The fixed foot of a welding robot stands on four M16 anchors on a 250 mm square and carries the turning arm; 1,500 are needed a year. From the centre of the floor face (x forward, z up), a reducer 176 across seats at z 211 with six M12 on a 140 circle, the first on x. A pipe flange 94 across hangs 4 below that seat, the cable harness drops through it, and the reducer's case, 222 across, turns above z 224. A connector panel closes the rear at x −99 with M5 at y ±62 and z 42, 118 and 194; its fittings reach inside through y −51 to 47, z 54 to 179. A 20 wide steel dog, at radius 116 to 141 and down to z 221, circles above and must be stopped 171° either way from the rear, at 9.8 kN. The arm tips the base with 1.5 kN m.

The base has to be a stiff, hollow box that also survives a blow from the dog. I sand-cast it in ductile iron round one core, because grey iron could crack at the stop. The lug stands in front, from radius 114, which clears the turning case by 3, and rises to z 233. Its flanks are angled to meet the dog flat at 171°. At 9.8 kN and a lever of 9 mm, its 21 x 19 root sees about 70 MPa, and a rib below carries the load down.

The side walls are about 9.5 thick. The deck leaves 22 of iron under the reducer, nearly two diameters of M12 thread. The feet spread to 283 square and are 15 thick, so even across the diagonal 1.5 kN m pulls an anchor with only 1,500 / 0.354 = 4.2 kN. Floor face, reducer seat and panel face are milled. The rear opening is 106 x 130, and the round one in the deck is about 103 wide, so the pipe flange passes.

CAD program (build123d, mm):

```python
"""Base."""

import math
from collections import namedtuple
from functools import cache
from itertools import count
from build123d import *

UP = (0, 0, 1)
DOWN = (0, 0, -1)
LEFT = (0, 1, 0)
FRONT = (1, 0, 0)
BACK = (-1, 0, 0)
ORIGIN = (0, 0, 0)
DRAFT = 1.5
LEAD_IN = 0.5  # chamfer at the mouth of each seat
MARK_DEPTH = 0.7  # the zero marks of two links stand in line when their axis is at 0
PITCH = {3: 0.5, 4: 0.7, 5: 0.8, 6: 1, 8: 1.25, 10: 1.5, 12: 1.75, 16: 1.5, 24: 1.5, 35: 1.5}
ABOVE = (Align.CENTER, Align.CENTER, Align.MIN)


def sin(a):
    return math.sin(math.radians(a))


def cos(a):
    return math.cos(math.radians(a))


def tan(a):
    return math.tan(math.radians(a))


def level(z):
    """Sketch plane for a plan: (x, y)."""
    return Plane.XY.offset(z)


def across(x):
    """Sketch plane for a cross-section: (y, z)."""
    return Plane.YZ.offset(x)


def seat(at, way, turn=0):
    """The place of a piece whose z axis stands on a point of a face that looks one way."""
    way = Vector(way).normalized()
    first = Vector(LEFT if abs(way.X) > 0.9 else FRONT)
    return Plane(at, x_dir=first - way * first.dot(way), z_dir=way).location * Rot(0, 0, turn)


def on(place, at):
    return tuple((place * Pos(*at)).position)


def spaced(count, first=0):
    return [first + 360 * k / count for k in range(count)]


def ring(at, way, circle, angles):
    return [on(seat(at, way, a), (circle / 2, 0, 0)) for a in angles]


def shift(points, way, by):
    return [tuple(Vector(p) + Vector(way) * by) for p in points]


def box(u0, u1, v0, v1, r=0):
    return [(u0, v0, r), (u1, v0, r), (u1, v1, r), (u0, v1, r)]


def both_sides(corners):
    """An outline that is symmetric about v = 0, from its upper half."""
    return corners + [(u, -v, r) for u, v, r in corners[::-1] if v]


def neighbours(corners):
    points = [Vector(c[0], c[1]) for c in corners]
    return [(p, (points[k - 1] - p).normalized(), (points[(k + 1) % len(points)] - p).normalized()) for k, p in enumerate(points)]


def sense(corners):
    return math.copysign(1, sum(a[0] * b[1] - a[1] * b[0] for a, b in zip(corners, corners[1:] + corners[:1])))


def inset(corners, by):
    """The outline drawn in all round; the radii stay concentric."""
    drawn = []
    for (p, a, b), corner in zip(neighbours(corners), corners):
        turn = b.cross(a).Z * sense(corners)
        q = p + (a + b) * (by / turn)
        drawn.append((q.X, q.Y, corner[2] and max(corner[2] - math.copysign(1, turn) * by, 0.5)))
    return drawn


def outline(plane, corners):
    """A sketch from corners (u, v, radius)."""
    arcs = []
    for (p, a, b), (_, _, r) in zip(neighbours(corners), corners):
        half = a.get_angle(b) / 2
        arcs.append((p + a * (r / tan(half)), p + (a + b).normalized() * (r / sin(half) - r), p + b * (r / tan(half))) if r else (p, None, p))
    with BuildSketch(plane) as sketch:
        with BuildLine():
            for (start, middle, end), following in zip(arcs, arcs[1:] + arcs[:1]):
                if middle is not None:
                    ThreePointArc(start, middle, end)
                if (following[0] - end).length > 1e-4:
                    Line(end, following[0])
        make_face()
    return sketch.sketch


def lofted(view, sections, ruled=True):
    with BuildPart() as body:
        loft([outline(view(at), corners) for at, corners in sections], ruled=ruled)
    return body.part


def drafted(view, corners, low, parting, high, edges=(0, 0)):
    """A cast body that draws off both ways from its parting, with a radius on the rim of each end."""
    with BuildPart() as body:
        add(lofted(view, [(at, inset(corners, abs(at - parting) * tan(DRAFT))) for at in sorted({low, parting, high})]))
        for end, r in zip((0, -1), edges):
            if r:
                fillet(body.faces().sort_by(Axis(ORIGIN, view(1).origin))[end].edges(), r)
    return body.part


def boss(at, way, d, height, edge=0):
    """A round cast boss, with draft."""
    with BuildPart() as body:
        with Locations(seat(at, way)):
            Cone(d / 2, d / 2 - height * tan(DRAFT), height, align=ABOVE)
        if edge:
            fillet(body.edges().filter_by(GeomType.CIRCLE).sort_by(SortBy.RADIUS)[0], edge)
    return body.part


Cut = namedtuple("Cut", "kind way at size depth cored", defaults=[0])


def faced(way, floor, corners, stock=8):
    return Cut("face", way, floor, corners, stock)


def pocket(way, floor, corners, depth):
    return Cut("pocket", way, floor, corners, depth)


def fitted(way, at, d, depth, cored=0):
    """An H7 seat with a lead-in."""
    return Cut("fit", way, at, d, depth, cored)


def sunk(way, floors, d, height):
    """A counterbore or spot face, given by its floor."""
    return Cut("bore", way, shift(floors, way, height), d, height)


def drilled(way, at, d, depth):
    return Cut("drill", way, at, d, depth)


def tapped(way, at, m, depth):
    return Cut("tap", way, at, m, depth)


def zero_mark(way, start, along, length=9):
    return Cut("mark", way, [start, *shift([start], along, length)], length, MARK_DEPTH)


def drill_point(d):
    """Drills over 25 have a flat bottom."""
    return d / 2 * tan(20) * (d <= 25)


def tap_drill(m):
    return round(m - PITCH[m] + 0.001, 1)


def first_drill(cut):
    """Diameter and depth of the drilled hole."""
    if cut.kind == "tap":
        return tap_drill(cut.size), cut.depth + 2 * PITCH[cut.size]
    return (round(cut.size - 0.2, 1), cut.depth + 1) if cut.kind == "ream" else (cut.size, cut.depth)


def hole_section(cut):
    r, depth = cut.size / 2, cut.depth
    wall = [(r + LEAD_IN, 0), (r, -LEAD_IN), (r, -depth)] if cut.kind == "fit" else [(r, 0), (r, -depth)]
    if cut.kind in ("tap", "ream"):
        d, depth = first_drill(cut)
        r = d / 2
        wall += [(r, -cut.depth), (r, -depth)]
    return [(0, -depth - drill_point(2 * r) * (cut.kind in ("drill", "tap", "ream"))), *wall[::-1], (0, 0)]


def cutters(cut):
    if cut.kind == "mark":
        face = Plane(cut.at[0], x_dir=Vector(cut.at[1]) - cut.at[0], z_dir=cut.way)
        return [lofted(face.offset, [(r - cut.depth, box(-r, cut.size + r, -r, r, r)) for r in (0.05, 2)])]
    with BuildPart() as cutter:
        if isinstance(cut.at, Plane):
            extrude(outline(cut.at, cut.size), amount=cut.depth, dir=cut.way)
        else:
            with BuildSketch(Plane.XZ):
                Polygon(*hole_section(cut), align=None)
            revolve(axis=Axis.Z)
    return [cutter.solid()] if isinstance(cut.at, Plane) else [seat(p, cut.way) * cutter.solid() for p in cut.at]


def machine(cuts):
    """Cuts the features from the part being built."""
    if cuts:
        add([solid for cut in cuts for solid in cutters(cut)], mode=Mode.SUBTRACT)


CARRIER_RECESS = 4
J1_CARRIER_D = 176
J1_CARRIER_CIRCLE = 140
BASE_SQUARE, BASE_TOP, FOOT, ANCHOR_SQUARE, PANEL_X = 283, 215, 15, 250, -99
J1_STOP = 171
DOG_WIDTH = 20
LUG_X = (114, 135)
LUG_TOP = 233
PANEL_T = 4
PANEL_FACE = PANEL_X - PANEL_T
SOCKET_AT = (PANEL_FACE, 30, 126)
SOCKET_SCREWS = [(PANEL_FACE - 4, SOCKET_AT[1] + y, SOCKET_AT[2] + z) for z in (-65, 65) for y in (-16, 16)]  # size 24B housing
ANCHORS = [(sx * ANCHOR_SQUARE / 2, sy * ANCHOR_SQUARE / 2, FOOT - 2) for sx in (-1, 1) for sy in (-1, 1)]  # for M16
PANEL_SCREWS = [(PANEL_X, y, z) for y in (-62, 62) for z in (42, 118, 194)]
J1_CARRIER_BOLTS = ring((0, 0, BASE_TOP - CARRIER_RECESS), UP, J1_CARRIER_CIRCLE, spaced(6))
BASE_CUTS = [
    faced(DOWN, level(0), box(-145, 145, -145, 145)),
    faced(UP, level(BASE_TOP), box(-105, LUG_X[0] - 2, -112, 112)),
    fitted(UP, [(0, 0, BASE_TOP)], J1_CARRIER_D, CARRIER_RECESS, 96),
    tapped(UP, J1_CARRIER_BOLTS, 12, 26),
    sunk(UP, ANCHORS, 30, 4),
    drilled(UP, ANCHORS, 18, FOOT),
    faced(BACK, across(PANEL_X), box(-130, 130, 28, 220), 10),
    pocket(BACK, across(PANEL_X + 14), box(-53, 53, 52, 182, 11), 14),
    tapped(BACK, PANEL_SCREWS, 5, 14),
    drilled(BACK, [(PANEL_X, y, z) for _, y, z in SOCKET_SCREWS[2:]], 6, 2),
    *[zero_mark(BACK, (PANEL_X, s * DOG_WIDTH / 2, BASE_TOP), DOWN) for s in (-1, 1)],  # J1, in line with the flanks of the dog
]
PEDESTAL = ((FOOT - 5, -106, 125), (BASE_TOP + 3, -101, 100))  # height, rear, half width


def pedestal(rear, half):
    """Plan of the pedestal: flat behind and at the sides, half round in front."""
    return [(rear, -half, 28), (31 + half, -half, half), (31 + half, half, half), (rear, half, 28)]


@cache
def base_skin():
    h = BASE_SQUARE / 2
    feet = both_sides([(h, h, 16), (62, h, 16), (46, 128, 12), (-46, 128, 12), (-62, h, 16), (-h, h, 16)])
    lug = both_sides([(x, (x * sin(J1_STOP) - DOG_WIDTH / 2) / -cos(J1_STOP), 3) for x in LUG_X])
    with BuildPart() as skin:
        add(lofted(level, [(z, pedestal(rear, half)) for z, rear, half in PEDESTAL]))
        split(bisect_by=Plane((140, 0, FOOT), z_dir=(cos(1), 0, sin(1))), keep=Keep.BOTTOM)  # the arched flat
        add(drafted(level, box(100, 137, -14, 14, 6), 140, 140, BASE_TOP + 3))  # rib under the J1 stop
        add(drafted(level, lug, BASE_TOP, BASE_TOP, LUG_TOP, (0, 1)))
        add(drafted(level, feet, -3, -3, FOOT, (0, 2)))
    return skin.part


@cache
def base_room():
    with BuildPart() as room:
        add(lofted(level, [(-3, pedestal(-88, 117)), (BASE_TOP - 26, pedestal(-88, 94))]))
        fillet(room.faces().sort_by(Axis.Z)[-1].edges(), 10)
        split(bisect_by=Plane((131, 0, 0), z_dir=(cos(5), 0, sin(5))), keep=Keep.BOTTOM)
        add(boss((0, 0, BASE_TOP - 30), UP, 104, 33))
    return room.part


with BuildPart() as base:
    add(base_skin())
    add(base_room(), mode=Mode.SUBTRACT)
    machine(BASE_CUTS)

result = base.part
```
